The link between crank and wing in a flapping toy: it turns on a pin at each end, and the two pins are 84 mm apart.

At the crank the pin is a plain 6.8 mm shank, with 7.3 mm between its head and the disc behind. The pin circles at 14 mm radius, about 80 times a minute. At the wing it is a split peg of 6.8 mm. The peg is 6.8 mm long, and its 7.6 mm bead begins 5.15 mm from the face it enters. Both ends must turn freely, dry, for the life of the toy. The pull or push is normally below 5 N, but allow 20 N for a child holding the wing.

Children will also want to use it as an ordinary beam, so it should carry the range's 7 mm holes every 14 mm. Two per toy, 200,000 a year.

84 mm is six steps of the grid, so the link becomes a beam with seven holes, 97.8 mm long and 13.8 mm wide, with round ends. At 7 mm thick it keeps 0.3 mm of play under the crank pin's head.

Each hole is 7 mm over a 3 mm land in the middle and opens to 9 mm at both faces. The wing peg's bead springs out just past the land, so it stays in but turns, with 0.2 mm of play on the diameter. Either end fits either pin, and either face can go outward.

Strength isn't the issue. Midway between two holes the rims, rib and web leave about 37 mm², so 20 N makes 0.5 MPa. I therefore thin the section for moulding: a 1.2 mm web, with rim and ring walls of the same order.

ABS is stiff enough and runs well against acetal pins. With 1 degree of draft to both faces it needs only a straight-pull mould.

The part in CadQuery (millimetres):

```python
"""Rod."""

import math
import cadquery as cq

PITCH = 14
THICK = PITCH / 2
HALF = 6.9  # from a hole to the edge of its beam
HOLE_D = 7
MOUTH_D = 9  # the recess at each end of a hole takes the peg's bead
CATCH = 5  # from a face to the edge that the bead catches
RING_D = 11.4
RIM = 1.2
RIB = 1.1
WEB = 1.2
POCKET_R = 0.55
EDGE_R = 0.4
DRAFT = 1
ROD_HOLES = 7
ROD_L = (ROD_HOLES - 1) * PITCH


def kit_hole():
    """The kit's hole along z: a land in the middle, and a recess with a sloping floor at each mouth."""
    land = CATCH - THICK / 2
    upper = [(HOLE_D / 2, land), (MOUTH_D / 2 - 0.05, land + 0.3), (MOUTH_D / 2, THICK / 2 + 0.1), (0, THICK / 2 + 0.1)]
    lower = [(r, -z) for r, z in reversed(upper)]
    return cq.Workplane("XZ").polyline(lower + upper).close().revolve(360, (0, 0, 0), (0, 1, 0))


def pockets():
    """What rim, rings and rib leave of a face between two holes, with round corners."""
    low = RIB / 2 + POCKET_R
    high = HALF - RIM - POCKET_R
    middle = (low + high) / 2

    def ring_x(y):
        return PITCH / 2 - math.sqrt((RING_D / 2 + POCKET_R) ** 2 - y**2)

    return (
        cq.Workplane("XY", origin=(0, 0, THICK / 2))
        .moveTo(-ring_x(low), low)
        .lineTo(ring_x(low), low)
        .threePointArc((ring_x(middle), middle), (ring_x(high), high))
        .lineTo(-ring_x(high), high)
        .threePointArc((-ring_x(middle), middle), (-ring_x(low), low))
        .close()
        .offset2D(POCKET_R)
        .extrude(-(THICK - WEB) / 2, taper=DRAFT)
        .mirror("XZ", union=True)
    )


hollow = pockets().val()
hole = kit_hole().val()

# rim, rings and ribs on a middle web, drafted both ways
result = (
    cq.Workplane("XY")
    .slot2D(ROD_L + 2 * HALF, 2 * HALF)
    .extrude(THICK / 2, taper=DRAFT)
    .faces(">Z")
    .edges()
    .fillet(EDGE_R)
    .rarray(PITCH, PITCH, ROD_HOLES - 1, 1)
    .eachpoint(lambda loc: hollow.moved(loc), combine="cut")
    .mirror("XY", union=True)
    .rarray(PITCH, PITCH, ROD_HOLES, 1)
    .eachpoint(lambda loc: hole.moved(loc), combine="cut")
)
```
